This plate closes the bottom of a quadcopter's propeller cage and carries its feet. Take the craft's centre as x = y = 0 and the posts' lower ends as z = 0.

Twelve posts, tapped M3, end there at (±83.5, ±83.5), (±83.5, ±19.5) and (±19.5, ±83.5). Propellers of 38 mm radius turn above, on axes at (±51.3, ±51.3), and their studs reach down to z = -3. A USB socket at (14.5, -5) faces down with its mouth at z = 2.3; board nuts sit at (±15.25, ±15.25). Both must be reached from below.

The feet are four nylon cable ties, 3.6 x 1.2, looped on at 80 mm from the centre along x and y.

Expect 1 m/s bumps against walls with a 353 g craft, landings on grass and hard floors, and air up to 40 °C. It must come off with a hex key. We need 50 a year.

This plate carries only the feet, so it can be mostly holes. I rout it from 3 mm PA6 sheet, which springs back from a bump.

Four clear 80 mm openings let the air and the studs through, each inside a ring 4 mm wide. The rings are drawn out to the posts and joined by webs, with 16 and 8 mm holes to save weight. A 46 mm square hatch with 10 mm corners opens the middle to the USB plug and the nuts. Those corners leave about 4 mm to the ring openings, the same as the rings themselves.

Each foot passes through two slots of 5 x 1.5, 10 mm apart, and so grips a bar 8.5 mm wide. The post screws sit in seats 1 mm deep, leaving 2 mm of nylon under each head. Seats and edge breaks are all on the underside, so one set-up does everything.

The part in FreeCAD (millimetres):

```python
"""Lower plate. Here z = 0 is its underside; the posts' lower ends stand on its upper face, z = 3."""

import math
import FreeCAD as App
import Part
from FreeCAD import Vector

DIAGONAL = 145
MOTOR_XY = DIAGONAL / 2 * math.cos(math.radians(45))
PLATE_T = 3
RING_IN, RING_OUT = 40, 44
POST_OUT, POST_IN = 83.5, 19.5
CORNER_BOSS_R, SIDE_BOSS_R = 5, 4.5
WEB_EDGE = 86
BLEND_R = 2
EDGE_BREAK = 0.3
M3_CLEAR = 3.4
M3_SEAT = 6.2
SEAT_DEPTH = 1
WEB_HOLE_D, WEB_HOLE_AT = 16, 69
SMALL_HOLE_D, SMALL_HOLE_AT = 8, 53
HATCH, HATCH_R = 46, 10  # opening under the boards, for the USB plug and the board nuts
LEG_SLOT, LEG_SLOT_AT, LEG_SLOT_PITCH = (5, 1.5), 80, 10
POSTS = [(sx * a, sy * b) for sx in (-1, 1) for sy in (-1, 1) for a, b in ((POST_OUT, POST_OUT), (POST_OUT, POST_IN), (POST_IN, POST_OUT))]
ROTORS = [("rear right", -1, 1, -1, 115), ("front right", -1, -1, 1, -40), ("front left", 1, -1, -1, 240), ("rear left", 1, 1, 1, 20)]
Z_AXIS = Vector(0, 0, 1)


def polar(r, angle, centre=(0, 0)):
    return Vector(centre[0] + r * math.cos(math.radians(angle)), centre[1] + r * math.sin(math.radians(angle)), 0)


def plate_outline():
    """Four guard rings, each drawn out to its three posts, joined by webs."""
    centre = (MOTOR_XY, MOTOR_XY)
    side_post, corner_post = (POST_OUT, POST_IN), (POST_OUT, POST_OUT)

    # directions in which the straight flanks touch both ring and boss
    way = math.degrees(math.atan2(side_post[1] - centre[1], side_post[0] - centre[0]))
    side = way + math.degrees(math.acos((RING_OUT - SIDE_BOSS_R) / math.dist(side_post, centre)))
    corner = 45 - math.degrees(math.acos((RING_OUT - CORNER_BOSS_R) / math.dist(corner_post, centre)))

    # blend between the web's edge and the side boss
    across = WEB_EDGE + BLEND_R - POST_OUT
    down = math.sqrt((SIDE_BOSS_R + BLEND_R) ** 2 - across ** 2)
    blend = (WEB_EDGE + BLEND_R, POST_IN - down)
    meet = -math.degrees(math.atan2(down, across))

    # one quarter, counterclockwise: radius, start angle, end angle, centre
    arcs = [
        (BLEND_R, 180, 180 + meet, blend),
        (SIDE_BOSS_R, meet, side, side_post),
        (RING_OUT, side, corner, centre),
        (CORNER_BOSS_R, corner, 90 - corner, corner_post),
    ]
    arcs += [(r, 90 - end, 90 - start, (c[1], c[0])) for r, start, end, c in reversed(arcs[:3])]

    quarter = []
    last = None
    for r, start, end, c in arcs:
        first = polar(r, start, c)
        if last is not None and last.distanceToPoint(first) > 1e-6:
            quarter.append(Part.LineSegment(last, first).toShape())
        last = polar(r, end, c)
        quarter.append(Part.Arc(first, polar(r, (start + end) / 2, c), last).toShape())
    quarter.append(Part.LineSegment(last, Vector(-last.x, last.y, 0)).toShape())

    edges = [edge.rotated(Vector(), Z_AXIS, turn) for turn in (0, 90, 180, 270) for edge in quarter]
    return Part.Face(Part.Wire(edges))


MOTOR_AXES = [(sx * MOTOR_XY, sy * MOTOR_XY) for _, sx, sy, _, _ in ROTORS]


def hatch():
    opening = Part.makeBox(HATCH, HATCH, PLATE_T, Vector(-HATCH / 2, -HATCH / 2, 0))
    return opening.makeFillet(HATCH_R, [e for e in opening.Edges if e.BoundBox.ZLength > PLATE_T / 2])


def leg_slot(x, y):
    length, width = LEG_SLOT
    r = width / 2
    a = length / 2 - r
    wire = Part.Wire([
        Part.LineSegment(Vector(x - a, y - r, 0), Vector(x + a, y - r, 0)).toShape(),
        Part.Arc(Vector(x + a, y - r, 0), Vector(x + a + r, y, 0), Vector(x + a, y + r, 0)).toShape(),
        Part.LineSegment(Vector(x + a, y + r, 0), Vector(x - a, y + r, 0)).toShape(),
        Part.Arc(Vector(x - a, y + r, 0), Vector(x - a - r, y, 0), Vector(x - a, y - r, 0)).toShape(),
    ])
    return Part.Face(wire).extrude(Vector(0, 0, PLATE_T))


openings = [hatch()]
openings += [Part.makeCylinder(RING_IN, PLATE_T, Vector(x, y, 0)) for x, y in MOTOR_AXES]
for angle in (0, 90, 180, 270):
    openings.append(Part.makeCylinder(WEB_HOLE_D / 2, PLATE_T, polar(WEB_HOLE_AT, angle)))
    openings.append(Part.makeCylinder(SMALL_HOLE_D / 2, PLATE_T, polar(SMALL_HOLE_AT, angle)))

plate = plate_outline().extrude(Vector(0, 0, PLATE_T)).cut(openings).Solids[0]
plate = plate.makeChamfer(EDGE_BREAK, [e for e in plate.Edges if e.BoundBox.ZMax < PLATE_T / 2])

cuts = []
for angle in (0, 90, 180, 270):
    for y in (-LEG_SLOT_PITCH / 2, LEG_SLOT_PITCH / 2):
        cuts.append(leg_slot(LEG_SLOT_AT, y).rotated(Vector(), Z_AXIS, angle))
plate = plate.cut(cuts)

plate = plate.cut([Part.makeCylinder(M3_CLEAR / 2, PLATE_T, Vector(x, y, 0)) for x, y in POSTS])
plate = plate.cut([Part.makeCylinder(M3_SEAT / 2, SEAT_DEPTH, Vector(x, y, 0)) for x, y in POSTS])

result = plate
Part.show(result)
```
